- Job: hold up the thin top sheet of a robot's base beside a table drive, where operators lean with a hand (150 N).
- Datum: the drive's centre line, and the top of the steel deck plate it stands on.
- The sheet's underside is 27.5 mm above the deck plate. Its cut edge is 65 mm from the centre line.
- The drive's bed reaches 74 mm from the centre line and must not be touched.
- The deck plate has two M4 threads, 400 mm apart, 89 mm from the centre line. It is 537 mm long.
- Indoors, out of sight. Four per machine, 800 a year.

A long support of constant height calls for a folded angle: one laser-cut blank, one bend. It is 2 mm steel, zinc-plated because nobody sees it.

The wall is 27.5 mm high, so its edge just meets the sheet. It stands 77 mm from the centre line. That leaves 3 mm to the bed and puts the support 12 mm behind the sheet's cut edge, where a hand would otherwise bend it down. Even if the 150 N falls on only 20 mm of the edge, the wall sees about 4 MPa. The bend sees more. Its outside radius is 4 mm, so the foot rests on the deck plate only from 3 mm beside the wall's middle, and 150 N x 3 mm on a section of 20 x 2 mm gives about 34 MPa. That still holds, as soft sheet steel yields at about 140 MPa or more.

The foot is 20 mm wide and points away from the bed, because there is no room for screw heads on the other side. Two 4.5 mm holes fit the deck's threads. At 520 mm the angle follows nearly the whole deck plate.

CAD program (CadQuery, mm):

```python
"""Deck angle. Four of them stand on the deck plate and carry the shell under a leaning hand."""

import cadquery as cq

CLEARANCE = {3: 3.4, 4: 4.5, 5: 5.5, 6: 6.6, 8: 9.0}

DECK_Z = 120
PAN_T = 2
SHELL_T = 1.5
FOOT_H = 14
FLOOR_Z = FOOT_H + PAN_T
BEARER_H = 65
DECK_T = 10
DECK_SEAT = 1
BEARER_TOP = FLOOR_Z + BEARER_H
BED_T = 10
BED_Y = 74
BED_Z = BEARER_TOP + DECK_T - DECK_SEAT + BED_T
LEDGE_Z = DECK_Z - SHELL_T - BED_Z
ANGLE_L = 520
ANGLE_Y = BED_Y + 3
ANGLE_FOOT = 20
ANGLE_SCREWS = [(-200, 89), (200, 89)]

ANGLE_TOP = LEDGE_Z + BED_T - DECK_SEAT

# bends have an inside radius of the sheet's thickness
angle = (
    cq.Workplane("YZ")
    .workplane(offset=-ANGLE_L / 2)
    .polyline([
        (ANGLE_Y, ANGLE_TOP),
        (ANGLE_Y, 0),
        (ANGLE_Y + ANGLE_FOOT, 0),
        (ANGLE_Y + ANGLE_FOOT, PAN_T),
        (ANGLE_Y + PAN_T, PAN_T),
        (ANGLE_Y + PAN_T, ANGLE_TOP),
    ])
    .close()
    .extrude(ANGLE_L)
    .edges("|X and <Y and <Z")
    .fillet(2 * PAN_T)
    .edges(cq.selectors.NearestToPointSelector((0, ANGLE_Y + PAN_T, PAN_T)))
    .fillet(PAN_T)
)

screws = cq.Workplane("XY").pushPoints(ANGLE_SCREWS).circle(CLEARANCE[4] / 2).extrude(PAN_T)

result = angle.cut(screws)
```
